- Lifts the lid of a serving dish, and now and then the whole full dish: 80 N upward at the middle.
- Stands on the lid's flat crown, the datum. The flat is an oval of 170 × 84 mm, with an oval hollow of 144 × 62 mm, 8 mm deep, in its middle.
- Two M4 × 8 screws come up through the lid at 78 mm either side of the centre. The skin and a washer take 1.5 mm of their length.
- Fingers need at least 22 mm of height over 80 mm of length, hollow included.
- The top may stand no more than 45 mm above the crown.
- It is the dish's ornament, is touched at every meal, and meets steam and washing-up.
- 50,000 a year.

An ornamental arch with threaded feet, at this volume, suits zinc die casting. It is polished, plated with copper, nickel and a gold flash, then lacquered.

The arch is 166 × 22 mm and 27.5 mm high. Its underside is 24 mm up at the middle and, with the hollow, leaves about 25 mm at the ends of the 80 mm hand width. The feet are about 10 mm long and stand on the flat beyond the hollow.

At the middle the section is 3.5 mm thick. Taken as a beam with free ends, it sees 80 × 156 / 4 / 40 mm³ = 78 MPa, well within zinc's strength.

Each foot is tapped 8 mm deep for 6.5 mm of screw. Two cored holes beside each thread thin the heavy foot, where zinc would otherwise shrink and pit. The sides have 1.5 degrees of draft, and the edges are rounded for the fingers and for the plating.

CAD program (FreeCAD, mm):

```python
"""Handle."""

from math import cos, radians, sin, tan

import FreeCAD as App
import Part
from FreeCAD import Vector

HANDLE_LENGTH, HANDLE_WIDTH, HANDLE_FOOT = 166, 22, 10
HANDLE_TOP = [(0, 27.5), (48, 22.5), (68, 14.5), (77, 11.5), (87, 10.5)]
HANDLE_UNDER = [(0, 24), (48, 19), (66, 11.5), (73, 6)]
HANDLE_CORNER, HANDLE_R, GRIP_R, DRAFT = 3.5, 1.5, 1, 1.5
SCREW_X = (HANDLE_LENGTH - HANDLE_FOOT) / 2
SCREW_D = 4
TAP_DRILL, TAP_DEPTH, DRILL_DEPTH = 3.3, 8, 9.1
CORE_D, CORE_Y, CORE_DEPTH, CORE_R = 4.5, 6.5, 8.5, 0.6  # cored holes beside each screw


def arch(half, r=2):
    """All that lies under a symmetric arch, with sides that open downward."""
    x, z = half[-1]
    slope = radians(2 * DRAFT)
    foot = x + (z + 1) * tan(slope)
    points = [(-u, v) for u, v in half[:0:-1]] + half
    curve = Part.BSplineCurve()
    curve.interpolate([Vector(u, 0, v) for u, v in points])
    crown = curve.toShape()

    # centre of the corner arc: r away from both the crown and the side
    corner = Vector(x, 0, z)
    inward = Vector(-cos(slope), 0, -sin(slope))
    last = crown.LastParameter
    low, high = 0.9 * last, last
    for _ in range(50):
        t = (low + high) / 2
        tangent = crown.tangentAt(t)
        center = crown.valueAt(t) + Vector(tangent.z, 0, -tangent.x) * r
        if (center - corner).dot(inward) > r:
            low = t
        else:
            high = t
    start = crown.valueAt(t)
    end = center - inward * r
    mid = center + (start + end - center * 2).normalize() * r

    left_start = crown.valueAt(last - t)
    left_mid = Vector(-mid.x, 0, mid.z)
    left_end = Vector(-end.x, 0, end.z)
    sides = Part.makePolygon([end, Vector(foot, 0, -1), Vector(-foot, 0, -1), left_end])
    side = Part.Wire(
        [curve.toShape(last - t, t), Part.Arc(start, mid, end).toShape()]
        + sides.Edges
        + [Part.Arc(left_end, left_mid, left_start).toShape()]
    )
    solid = Part.Face(side).extrude(Vector(0, 2 * HANDLE_WIDTH, 0))
    return solid.translated(Vector(0, -HANDLE_WIDTH, 0))


def core_pin(d, depth):
    cone = Part.makeCone(d / 2, d / 2 - depth * tan(radians(2 * DRAFT)), depth)
    return cone.makeFillet(CORE_R, [e for e in cone.Edges if e.BoundBox.ZMin > depth / 2])


tapped = True

# the corner centres stay put while the corner radius shrinks with the draft
x = HANDLE_LENGTH / 2 - HANDLE_CORNER
y = HANDLE_WIDTH / 2 - HANDLE_CORNER
height = HANDLE_TOP[0][1] + 1
centers = Part.Face(
    Part.makePolygon(
        [Vector(-x, -y, 0), Vector(x, -y, 0), Vector(x, y, 0), Vector(-x, y, 0), Vector(-x, -y, 0)]
    )
)
outline = centers.makeOffset2D(HANDLE_CORNER).Wires[0]
top = centers.makeOffset2D(HANDLE_CORNER - height * tan(radians(DRAFT))).Wires[0]
top = top.translated(Vector(0, 0, height))

handle = Part.makeLoft([outline, top], True, True).common(arch(HANDLE_TOP))
handle = handle.removeSplitter()
handle = handle.makeFillet(HANDLE_R, [e for e in handle.Edges if e.BoundBox.ZMin > 1])

# the grip opening, rounded along both sides
handle = handle.cut(arch(HANDLE_UNDER)).removeSplitter()
grip_x = HANDLE_UNDER[-1][0] + 1
grip = [
    e
    for e in handle.Edges
    if e.BoundBox.XMin > -grip_x
    and e.BoundBox.XMax < grip_x
    and e.BoundBox.YLength < HANDLE_WIDTH / 2
]
handle = handle.makeFillet(GRIP_R, grip)

pin = core_pin(CORE_D, CORE_DEPTH)
for x in (-SCREW_X, SCREW_X):
    for y in (-CORE_Y, CORE_Y):
        handle = handle.cut(pin.translated(Vector(x, y, 0)))
if tapped:
    for d, depth in [(SCREW_D, TAP_DEPTH), (TAP_DRILL, DRILL_DEPTH)]:
        for x in (-SCREW_X, SCREW_X):
            handle = handle.cut(Part.makeCylinder(d / 2, depth, Vector(x, 0, 0)))

result = handle
Part.show(result)
```
